Between a spray pump's closed rear wall and its motor there must be a housing that holds the motor and covers the spinning drive magnet.

Measure z from the wall's outer face toward the motor. The wall is a disc 51.6 mm across with four ears; 3.5 mm screws pass through at x, y = ±22 and clamp this housing, the wall and the pump casing together over an O-ring.

The drive magnet is 34 mm across. It starts at z = 1, is 7 mm thick, and has a slim hub behind it. The motor's shaft is 30 mm long and must bottom in the magnet at z = 4. The motor is 36 mm across, with two M3 threads at y = ±12.5 in its face; it weighs 145 g and takes 90 W.

Torque is at most 0.085 N·m. The pump lies on its side under a drone's tank, in spray and daily washing. 60,000 a year.

The shaft fixes the length: its tip stands at z = 4 and it is 30 mm long, so the motor's face comes to z = 34.

The torque is tiny, but a sealed 90 W motor has to lose heat, and its face is a good way out. That favours metal: A380, die-cast, tumbled and powder coated. A simple bell opens straight out of the die. Straight holes in its end floor would grip their pins, so all three have about 2° of draft, which widens them toward the motor by 0.2 mm over their 3 mm depth.

The wall is about 2.8 mm thick and tapers toward the motor. Inside it leaves more than 2 mm round the 34 mm magnet. The end floor is 3 mm thick, with an 8 mm hole for the shaft and two 3.4 mm screw holes, measured at their narrow ends. A rim 2 mm high surrounds the motor's case with 0.1 mm a side at the bottom and centres it, so the magnet runs true. Powder coat is 0.06 to 0.08 mm thick and would fill most of that gap, so the floor's outer face and the inside of the rim are masked from it; metal without powder also passes the motor's heat better. They keep the conversion coat that goes on before the powder, less than 0.001 mm thick, against corrosion in this damp joint.

At the wall, a 3 mm flange repeats the wall's disc and four ears, so the screw heads press directly over the stack they clamp.

The bell's joints with the wall and the motor have no seal, so wash water creeps in, and without a drain it would stay round the magnet. The flange therefore has two notches in its face toward the wall, each 6 mm wide and 3 mm deep, from the inside to the flange's edge at y = 0, midway between two ears. A drone's two pumps turn opposite sides down, so with one notch the bell would drain on only one of them. The bell is fitted with a notch straight down; the taper leads the water to it, the upper notch lets air in, and both open with the die.

CAD program (OpenSCAD, mm):

```openscad
// Pump bell. Carries the motor, and houses the driving magnet. The wall's outer face, z = 0 in the brief, lies at z = 22 here

$fn = 192;
eps = 0.01;

PUMP_R = 22;
PUMP_H = 20;
PUMP_WALL = 2;
PUMP_SCREWS = [for (x = [-22, 22], y = [-22, 22]) [x, y]];
PUMP_FLANGE = 25;
PUMP_MOTOR_Z = 56;
SMALL_MOTOR = [36, 36];
SMALL_SCREW = 12.5;

low = PUMP_H + PUMP_WALL;
flange_r = PUMP_R + 3.8;
flange_t = PUMP_FLANGE - low;
ear_r = 4.5;

function slope(angle) = tan(angle);

// The pin of a cored hole, that narrows by its draft upwards
module peg(d, depth, draft) {
    translate([0, 0, -eps])
        cylinder(h = depth + 2 * eps,
                 r1 = d / 2 + eps * slope(draft),
                 r2 = d / 2 - (depth + eps) * slope(draft));
}

module disc(draft = 0) {
    cylinder(h = flange_t, r1 = flange_r, r2 = flange_r - flange_t * slope(draft));
}

module ears(draft = 0) {
    for (s = [1, -1])
        hull()
            for (e = [1, -1])
                translate([e * 22, e * s * 22, 0])
                    cylinder(h = flange_t, r1 = ear_r, r2 = ear_r - flange_t * slope(draft));
}

// A disc with four ears; the draft rounds the inner corners between them
module flange(draft) {
    disc(draft);
    ears(draft);
    difference() {
        intersection() {
            disc();
            ears();
        }
        for (angle = [45 : 90 : 315], s = [1, -1])
            rotate([0, 0, angle])
                translate([sqrt(pow(flange_r, 2) - pow(ear_r, 2)), s * ear_r, 0])
                    cylinder(h = flange_t + eps, r1 = 0, r2 = (flange_t + eps) * slope(draft), $fn = 48);
    }
}

module body() {
    // the motor's seat inside the rim is masked from the powder coat
    rotate_extrude()
        polygon([
            [0, low],
            [22.5, low],
            [21, PUMP_MOTOR_Z + 2],
            [SMALL_MOTOR[0] / 2 + 0.3, PUMP_MOTOR_Z + 2],
            [SMALL_MOTOR[0] / 2 + 0.1, PUMP_MOTOR_Z],
            [0, PUMP_MOTOR_Z]
        ]);
}

module cavity() {
    top = PUMP_MOTOR_Z - 3;
    below = 3;  // runs out under the open end
    foot = 19.7 + below * (19.7 - 18.3) / (top - low);
    rotate_extrude()
        intersection() {
            offset(r = 1) offset(delta = -1)
                polygon([[-foot, low - below], [foot, low - below], [18.3, top], [-18.3, top]]);
            translate([0, low - below])
                square([foot + 1, top - low + below + 1]);
        }
    translate([0, 0, top - eps])
        cylinder(h = 3 + 2 * eps, r1 = 4, r2 = 4.1);
}

module drain_notch() {
    foot = 3 + eps * slope(2);
    head = 3 - (flange_t + eps) * slope(2);
    translate([-27, 0, low])
        rotate([90, 0, 90])
            linear_extrude(height = 54)
                // the head stays level with the flange, inside the bell's wall
                polygon([
                    [-foot, -eps],
                    [foot, -eps],
                    [head + eps * slope(2), flange_t],
                    [-head - eps * slope(2), flange_t]
                ]);
}

difference() {
    union() {
        translate([0, 0, low])
            flange(2);
        body();
    }
    cavity();
    for (s = [1, -1])
        translate([0, s * SMALL_SCREW, PUMP_MOTOR_Z])
            rotate([180, 0, 0])
                peg(3.6, 3, 2);
    for (p = PUMP_SCREWS)
        translate([p[0], p[1], low])
            peg(3.9, flange_t, -1);
    // A drain notch on each side, since the two pumps turn opposite sides down
    drain_notch();
    // The notch is open above the flange, outside the bell's wall
    for (s = [1, -1])
        translate([s * 25.5, 0, PUMP_FLANGE])
            cube([5, 2 * (3 - flange_t * slope(2)), 2 * eps], center = true);
}
```
